- A plug-in switch hangs on a bus duct. This part enters the duct's outlet ahead of the live stabs and lets the unit in one way round only. Separate jaws, which grip the duct's earth tab, bond the box to earth.
- Outlet: two keyed slots, 80 and 54 mm wide. This part belongs in the 80 mm slot and must not enter the other.
- Box back: 1.5 mm sheet, the datum. Two 5 mm rivets hold the part, 58 mm apart, on a line 15 mm outboard of the face that looks toward the stabs.
- The stabs' window ends 9.5 mm inboard of that face.
- At full stroke the stabs' tips reach 68 mm out from the back.
- Worst load: the unit's 264 N, on the tip, in any direction, if the unit is set down or knocked.
- Dry, indoors. 1,500 a year.

The slots do the keying, so width comes first. At 76 mm the blade has 2 mm of play on each side in the 80 mm slot and can't enter the 54 mm one.

It reaches 72 mm from the box, 4 mm past the stabs' tips even at full stroke, so steel always leads copper into the duct. The tip's corners are cut back by 10 mm. That leaves 56 mm to find an 80 mm slot, so the fitter may be 12 mm off.

The part is an L of 3 mm S235, laser-cut and bent with a 3 mm inside radius. The foot turns away from the stabs, because only 9.5 mm of sheet remains on their side. It runs out to 28 mm and has two 5.2 mm rivet holes, each 9 mm from its end.

If the full 264 N pushed the tip sideways, the foot would see 264 x 70.5 / 98 = 190 MPa across its rivet holes, below the 235 MPa yield. The finish is zinc, not paint, because the slot would scrape paint off. The part can't serve as the earth bond: with 2 mm of play it may not touch the duct at all.

CAD program (build123d, mm):

```python
"""Long shield."""

from build123d import *

STRIP = 3
SIDES = (-1, 1)
SHIELD_WIDTHS = (76, 50)
LONG_SHIELD = 72
SHIELD_RIVET = (9, 15)  # from the edge and from the blade


def section(points, thickness, radius=None):
    """Bent sheet along its middle line; the inside radius is one thickness unless given."""
    with BuildSketch() as shape:
        with BuildLine():
            FilletPolyline(*points, radius=(radius or thickness) + thickness / 2)
        trace(line_width=thickness)
    add(shape.sketch)


reach = LONG_SHIELD
width = SHIELD_WIDTHS[0]

m, w = STRIP / 2, width / 2
with BuildPart() as shield:
    with BuildSketch(Plane.YZ):
        section([(28, -m), (m, -m), (m, -reach)], STRIP)
    extrude(amount=w, both=True)
    chamfer(edges().filter_by(Axis.Y).group_by(Axis.Z)[0], 10)
    with Locations(*[(s * (w - SHIELD_RIVET[0]), SHIELD_RIVET[1]) for s in SIDES]):
        Hole(5.2 / 2)

result = shield.part
```
